Refuelling a field vehicle's generator means opening the top and upper back of its housing, which this part covers. The datum is the middle of the rear beam's upper rear edge. Two frame hoops, 1,380 mm apart inside, curve from the back to the top, which they reach at 324 mm height. Two hinges at x = ±450 have their pins 652 mm forward and 325 mm up, with rivet holes 36 mm apart in a line 18 mm behind the pin. Rubber latches rivet on at x = ±500, 89 mm up, with holes 44 mm apart. An 8 mm thick rib with a 128 mm outside corner radius, carrying a gas spring, is welded inside at each hinge. The fixed 40 mm exhaust pipe leaves rearward 64 mm up and 80 mm to the right. Five a year.

Back and top are one sheet, so there is no seam across the curve to leak or crack. I cut it by laser from 2 mm 5052 aluminium, 1,374 mm wide, which leaves 3 mm to each hoop. It rises 188 mm straight, bends through 90 degrees on a 128 mm inside radius that fits the ribs, and runs 521 mm forward. It weighs about 6.7 kg. The two ribs, welded in, carry the gas springs' push, which the thin sheet alone could not.

The exhaust stays put while the lid swings up, so its opening is a slot that runs out through the lower edge. It is 70 mm wide and leaves 15 mm round the hot pipe. Rain can enter there, which the open, ventilated housing accepts.

The lower edge stands 3 mm above the beam. Hinges and latches have 4.2 mm holes for 4 mm blind rivets. The lid is powder coated after welding.

CAD program (CadQuery, mm):

```python
"""Lid. Its origin is the middle of its lower edge, 3 mm above the brief's datum; x runs to the left, y up, and z forward from its rear face."""

import cadquery as cq

REAR_Y = -1270
CAGE_X = 710
MAIN = (40, 2)
MAIN_R = MAIN[0] / 2
HOUSING_Z = 2330
REAR_BEAM = (30, 80, 2)
REAR_BEAM_Z = 1986
SKIN = 2
PANEL_INSET = MAIN_R + 3
PANEL_X = CAGE_X - PANEL_INSET
LID_Z, LID_R, LID_FRONT_Y = HOUSING_Z + 17, 128, -634
LID_REAR_Y, RIB_FOOT_Z = REAR_Y - REAR_BEAM[0] / 2, REAR_BEAM_Z + REAR_BEAM[1] / 2
LID_FOOT_Z = RIB_FOOT_Z + 3
HINGE_X, HINGE_PITCH, HINGE_REACH = 450, 36, 18
LATCH_X = 500
LATCH_Z = 2115
LATCH_PITCH = 44
EXHAUST = (40, 1.5)
EXHAUST_X = 80
EXHAUST_Z = 2090
RIVET_HOLE = 4.2

LATCH_RIVETS_X = [side * LATCH_X + x for side in (-1, 1) for x in (-LATCH_PITCH / 2, LATCH_PITCH / 2)]
LID_REACH = LID_FRONT_Y - LID_REAR_Y - LID_R - SKIN  # the flat of the lid's top
HINGE_Y = LID_FRONT_Y + 1
HINGE_RIVETS_X = [side * HINGE_X + x for side in (-1, 1) for x in (-HINGE_PITCH / 2, HINGE_PITCH / 2)]

height = LID_Z - LID_FOOT_Z
bend = LID_R + SKIN

lid = (
    cq.Workplane("YZ")
    .moveTo(0, 0)
    .lineTo(height - bend, 0)
    .tangentArcPoint((bend, bend))
    .lineTo(height, bend + LID_REACH)
    .lineTo(height - SKIN, bend + LID_REACH)
    .lineTo(height - SKIN, bend)
    .tangentArcPoint((-LID_R, -LID_R))
    .lineTo(0, SKIN)
    .close()
    .extrude(PANEL_X, both=True)
)

exhaust_slot = (
    cq.Workplane("XY")
    .center(-EXHAUST_X, 0)
    .slot2D(2 * (EXHAUST_Z - LID_FOOT_Z) + EXHAUST[0] + 30, EXHAUST[0] + 30, 90)
    .extrude(SKIN)
)
latch_holes = (
    cq.Workplane("XY")
    .pushPoints([(x, LATCH_Z - LID_FOOT_Z) for x in LATCH_RIVETS_X])
    .circle(RIVET_HOLE / 2)
    .extrude(15, both=True)
)
hinge_holes = (
    cq.Workplane("XZ", origin=(0, height - 8, 0))
    .pushPoints([(x, HINGE_Y - HINGE_REACH - LID_REAR_Y) for x in HINGE_RIVETS_X])
    .circle(RIVET_HOLE / 2)
    .extrude(-15)
)

result = lid.cut(exhaust_slot).cut(latch_holes).cut(hinge_holes)
```
